Four of these hang a drone's liquid tank between its legs, one on each leg. Let P be a point on the leg's axis.

- Leg: drawn, anodised aluminium tube of 20 mm, leaning 20 degrees, its top toward the tank. The piece is slid on from the foot and must then stay where it is set.
- Tank: a level seat faces down 13 mm below P, with an M4 insert 35.3 mm inboard of P. The moulded insert may be 1 mm out of place. A thick 12 mm washer goes under the screw's head.
- The seat lies in a recess 40 mm wide, which ends 16 mm inboard of the insert. The seat's outer edge is rounded with 6 mm, and from it the tank's side rises along the leg, 15 mm from the leg's axis.
- Load: a quarter of 16 kg, at three times its weight in a hard landing: 120 N down on the seat.
- The same piece should serve all four legs; 2,000 a year.

It needs a grip on a leaning tube and a level shelf, which makes an angled shape with one close bore. Milling it from a 6061 block avoids a casting tool and gives both faces directly.

The bore is 20.1 mm with a 0.4 mm lead-in, so the leg slides through by hand. A 1.5 mm slit on the outer side and two M3 screws across it then take up the play. The grip is 30 mm long.

The shelf is 5 mm thick and 25 mm wide, and leans 20 degrees from square to the bore, so that it lies level. From the screw to its root are 27 mm; 120 N gives 3.2 N m and about 33 MPa. A 6.5 mm radius eases the upper corner. The tip ends 8 mm past the screw, clear of the recess's end.

A 6 mm hole lets the M4 screw follow the insert. The piece is symmetric apart from its screw holes, so turned round it fits the other side.

CAD program (build123d, mm):

```python
"""Tank clamp. The origin is P; z points up the leaning leg, x outward from the tank."""

import math
from collections import namedtuple
from build123d import *

LEG_LEAN = 20
LEG_D = 20
TRACK = 504
SKID_Z = 18
PITCH = {2.5: 0.45, 3: 0.5, 4: 0.7, 5: 0.8, 6: 1, 12: 1.75}  # ISO metric coarse
FREE = {3: 3.4, 4: 4.5}  # clearance holes
DOWN = (0, 0, -1)
Hole = namedtuple("Hole", "at along d depth kind sink", defaults=("plain", 0))


def sin(degrees):
    return math.sin(math.radians(degrees))


def cos(degrees):
    return math.cos(math.radians(degrees))


def tan(degrees):
    return math.tan(math.radians(degrees))


def outline(corners, plane=Plane.XY):
    """A face through corners (u, v) or (u, v, radius)."""
    face = Face(Wire.make_polygon([c[:2] for c in corners]))
    for u, v, *radius in corners:
        if radius and radius[0]:
            face = face.fillet_2d(radius[0], [min(face.vertices(), key=lambda p: math.hypot(p.X - u, p.Y - v))])
    return plane * (face if face.normal_at().Z > 0 else -face)


def pin(at, along, d, length, d_end=None):
    """A cylinder, or a cone for the bore's lead-in."""
    plane = Plane(at, z_dir=along)
    return Solid.make_cone(d / 2, d_end / 2, length, plane) if d_end is not None else Solid.make_cylinder(d / 2, length, plane)


def pilot_depth(hole):
    return hole.depth + 3 * PITCH[hole.d]


def drilled(holes):
    """What a list of holes takes away."""
    cutters = []
    for hole in holes:
        cutters.append(pin(hole.at, hole.along, hole.d, hole.depth))
        if hole.kind == "tap":
            cutters.append(pin(hole.at, hole.along, hole.d - PITCH[hole.d], pilot_depth(hole)))
        if hole.sink:
            cutters.append(pin(hole.at, hole.along, hole.sink, hole.sink / 2, 0))
    return cutters


def leg_x(z):
    return TRACK / 2 - (z - SKID_Z) * tan(LEG_LEAN)


SEAT_Z = 224
HANGER_X = 137
FITTING_BORE, FITTING_LEAD_IN = LEG_D + 0.1, 0.4  # the drawn, anodised leg slides in by hand, and the pinch screws take up the play
FITTING_W, FITTING_IN, FITTING_OUT, FITTING_SCREW, FITTING_EDGE = 25, -12.5, 18, 13.5, 1.5
HANGER_Z, HANGER_L, HANGER_SCREWS, HANGER_T = 237, 30, (-8, 8), 5
SAW_D = 40
SAW_W = 1.5
SAW_AT = 29
LEG_UP = (sin(LEG_LEAN), 0, cos(LEG_LEAN))  # upright, as a leg's pieces see it


def from_leg(x, z, origin):
    """A place given in the product's x and z, as seen from the point of the right legs at height origin."""
    dx, dz = x - leg_x(origin), z - origin
    return dx * cos(LEG_LEAN) + dz * sin(LEG_LEAN), dz * cos(LEG_LEAN) - dx * sin(LEG_LEAN)


def hanger_side():
    tip, edge = HANGER_X - 8, HANGER_L / 2
    top, under = from_leg(tip, SEAT_Z, HANGER_Z), from_leg(tip, SEAT_Z - HANGER_T, HANGER_Z)
    root = (FITTING_IN, top[1] - (FITTING_IN - top[0]) * tan(LEG_LEAN))
    return outline([(*top, 2), (*under, 2), (under[0] + (under[1] + edge) / tan(LEG_LEAN), -edge, 4), (FITTING_OUT, -edge, 4), (FITTING_OUT, edge, 4), (FITTING_IN, edge, 2), (*root, 6.5)])


def pinch_holes(places):
    """Screws across a fitting's slit."""
    return [Hole((FITTING_SCREW, way * FITTING_W / 2, z), (0, -way, 0), d, FITTING_W / 2, kind) for z in places for way, d, kind in ((-1, FREE[3], "plain"), (1, 3, "tap through"))]


def on_leg(x, y, z, origin):
    u, v = from_leg(x, z, origin)
    return u, y, v


HANGER_BORE = Hole((0, 0, HANGER_L / 2), DOWN, FITTING_BORE, HANGER_L + 4, "ream", FITTING_BORE + 2 * FITTING_LEAD_IN)
HANGER_HOLES = [Hole(on_leg(HANGER_X, 0, SEAT_Z - HANGER_T, HANGER_Z), LEG_UP, 6, HANGER_T)]  # wide, for the scatter of the moulded tank
side = hanger_side()
holes = [HANGER_BORE, *HANGER_HOLES, *pinch_holes(HANGER_SCREWS)]
slit = HANGER_L

with BuildPart() as fitting:
    extrude(Plane.XZ * side, FITTING_W / 2, both=True)
    chamfer([e for face in fitting.faces().filter_by(Axis.Y) for e in face.edges()], FITTING_EDGE)
    add(drilled(holes), mode=Mode.SUBTRACT)
    with BuildSketch(Plane.XZ):
        with Locations((SAW_AT, slit - 50)):
            SlotCenterToCenter(100, SAW_D, rotation=90)
    extrude(amount=SAW_W / 2, both=True, mode=Mode.SUBTRACT)

result = fitting.part
```
